We need a cylinder barrel for the gas-and-oil counterbalance of a robot arm, 1,500 a year.

Measure back from the face where it meets the cylinder head. The head has a Ø70 bore, 10.3 mm deep, for centring, and six M10 screws on a Ø90 circle at 0, 50, 130, 180, 230 and 310°; the head itself is Ø112. An O-ring 67 × 2 with a 1.4 mm back-up ring seals that bore.

A Ø60 piston goes in from the head's end, and its seal runs from 20 to 290 mm behind the face. Oil fills the head's side and reaches 295 bar; the other side holds air. The pull is then 46 kN.

At the back, a cap with an inner M75x2 thread reaches from 289 to 307 mm. It is turned until the two end eyes line up, then locked by a 13 mm wide nut on the same thread.

The seal needs a straight, smooth bore, and that decides the construction. The barrel is turned in one piece from thick S355 tube, flange included, and then honed to Ø60. A welded flange or cap would pull the bore out of round.

The main wall is 8 mm, at Ø76. The thinnest section is the O-ring groove in the pilot, Ø67, where the lead-in cone has already opened the bore to Ø60.6. At 29.5 MPa its hoop stress is 29.5 × (33.5² + 30.3²) / (33.5² − 30.3²) = 295 MPa, counting no help from the oil outside it. That is below yield. The thread's relief, at Ø72, sees 164 MPa.

The flange is Ø110 and 30 mm long, which gives the M10 threads 19 mm of depth. At the back, M75x2 runs far enough for cap and nut together and ends in a relief groove. The bore's front edge has a cone 4 mm long, so that the piston's seal goes in uncut. Paint protects the outside.

The model, in CadQuery:

```python
"""Barrel, along z. The face that meets the cylinder head is at z = 400, the pilot stands beyond it, and the cap's end is at z = 94."""

import math
import cadquery as cq


def spigot(d):
    """A pilot in a bore of d, H7/h6."""
    return d - (0.04 if d > 100 else 0.03)


def polar(r, angle, centre=(0, 0)):
    return (centre[0] + r * math.cos(math.radians(angle)), centre[1] + r * math.sin(math.radians(angle)))


SEAL_LEAD = (1.5, 4)  # the cone that leads a seal in, ISO 5597
PITCH = {10: 1.5}
TAP_DRILL = {10: 8.5}
EYE_NECK = 79
CAP_FLOOR = EYE_NECK + 14
CAP_MOUTH = EYE_NECK + 32
CAP_THREAD = 75
CAP_RELIEF = 4
LOCK_NUT = (98, 13)
LOCK_NUT_END = CAP_MOUTH + LOCK_NUT[1]
BARREL_GROOVE = (2.5, 6.8)
BORE_D = 60
BARREL_D = 76
HEAD_AT = 400
HEAD_D = 112
HEAD_PILOT = 70
HEAD_SCREWS = [polar(45, a) for a in (0, 50, 130, 180, 230, 310)]

start = CAP_FLOOR + 1
end = HEAD_AT + 10
edge = 0.5
thread_r = CAP_THREAD / 2
relief_end = LOCK_NUT_END + 2 + CAP_RELIEF
flange_r = (HEAD_D - 2) / 2
pilot_r = spigot(HEAD_PILOT) / 2
bore_r = BORE_D / 2

# (radius, z) of the turned piece
profile = [
    # cap thread and its relief
    (thread_r - edge, start),
    (thread_r, start + edge),
    (thread_r, LOCK_NUT_END + 2),
    (thread_r - 1.5, LOCK_NUT_END + 2),
    (thread_r - 1.5, relief_end),
    # barrel and flange
    (BARREL_D / 2, relief_end),
    (BARREL_D / 2, HEAD_AT - 30),
    (flange_r - edge, HEAD_AT - 30),
    (flange_r, HEAD_AT - 30 + edge),
    (flange_r, HEAD_AT - edge),
    (flange_r - edge, HEAD_AT),
    # pilot with its seal groove
    (pilot_r, HEAD_AT),
    (pilot_r, HEAD_AT + BARREL_GROOVE[0]),
    ((HEAD_PILOT - 3) / 2, HEAD_AT + BARREL_GROOVE[0]),
    ((HEAD_PILOT - 3) / 2, HEAD_AT + BARREL_GROOVE[1]),
    (pilot_r, HEAD_AT + BARREL_GROOVE[1]),
    (pilot_r, end - edge),
    (pilot_r - edge, end),
    # bore
    (bore_r + SEAL_LEAD[0], end),
    (bore_r, end - SEAL_LEAD[1]),
    (bore_r, start + edge),
    (bore_r + edge, start),
]
barrel = cq.Workplane("XZ").polyline(profile).close().revolve(360, (0, 0, 0), (0, 1, 0))

# head screws: tapped holes with the drilled hole below the thread
screw_d, thread_depth = 10, 19
drill_r = TAP_DRILL[screw_d] / 2
drill_depth = thread_depth + 3 * PITCH[screw_d]
point = drill_r / math.tan(math.radians(59))
screw_hole = (
    cq.Workplane("XZ")
    .polyline([
        (0, 0.5),
        (screw_d / 2, 0.5),
        (screw_d / 2, -thread_depth),
        (drill_r, -thread_depth),
        (drill_r, -drill_depth),
        (0, -drill_depth - point),
    ])
    .close()
    .revolve(360, (0, 0, 0), (0, 1, 0))
    .val()
)

result = (
    barrel.copyWorkplane(cq.Workplane("XY", origin=(0, 0, HEAD_AT)))
    .pushPoints(HEAD_SCREWS)
    .cutEach(lambda loc: screw_hole.moved(loc), True)
)
```
